Six moving blades a pole, three on each face, bridge two fixed knives and share 800 A, or 16 kA for 1 s. Design one blade. Heights are from the knives' mid-plane; y runs along the blade from its middle.

- Knives: face at 5 mm, tips at y = ±22, edges chamfered 1 mm. The blade slides onto them sideways.
- Off the knives, it rests on an insulating slide at 4.5 mm.
- A plastic cage covers y = ±18 at its foot and ±17.8 at its roof, whose underside is at 14.3 mm. Three blades share its channel, 16.3 mm wide at the narrowest, and it must also keep them from creeping lengthwise.
- One spring a blade, 5 mm in diameter and 14 mm long as fitted, is backed at 27 mm and pushes with 70 N.
- Arc plates leave room up to 19 mm high and out to y = 48. The moulded seats that hold them, from y = 23 outward, leave only 18 mm.

At 600 panels a year that makes 28,800 blades.

Each blade carries a sixth of the current and has to find its own seat on two knives. It is a narrow copper bar, 5.2 mm wide, which just carries the 5 mm spring and fits three abreast in the channel.

Under the cage it is 8 mm thick, so its back meets the spring at 13 mm. Six such waists have 244 mm² together: 800 / 244 = 3.3 A/mm². The ends are 12 mm thick. They stand up on both sides of the cage with about 0.7 mm of play, which holds the blade lengthwise without a pin, and still pass 2 mm under the arc plates and 1 mm under their seats. A length of 92 mm laps each knife by 24 mm.

The leading edge is bevelled 0.8 mm over 2.5 mm, enough to climb the 0.5 mm from slide to knife. The arc also burns on this bevel, away from the running face.

At this volume the bar is bought with the bevel on it. It is sawn, the waist milled, and the blade silver plated.

CAD program (CadQuery, mm):

```python
"""Contact blade. One of the six that pinch both knives of a pole and share its current; the cage's roof lies between its thick ends.
z = 0 is the running face, 5 mm above the knives' mid-plane."""

import cadquery as cq

LEAD_IN = 2.5
LEAD_DROP = 0.8
BLADE_L, BLADE_W, BLADE_T, BLADE_END_T, WAIST_L = 92, 5.2, 8, 12, 37
BLADE_SECTION = [(LEAD_IN - BLADE_W / 2, 0), (BLADE_W / 2, 0), (BLADE_W / 2, BLADE_END_T), (-BLADE_W / 2, BLADE_END_T), (-BLADE_W / 2, LEAD_DROP)]

waist = (
    cq.Workplane("XY", origin=(0, 0, BLADE_T))
    .box(BLADE_W, WAIST_L, BLADE_END_T, centered=(True, True, False))
)

blade = (
    cq.Workplane("XZ")
    .polyline(BLADE_SECTION)
    .close()
    .extrude(BLADE_L / 2, both=True)
    .cut(waist)
)

result = blade
```
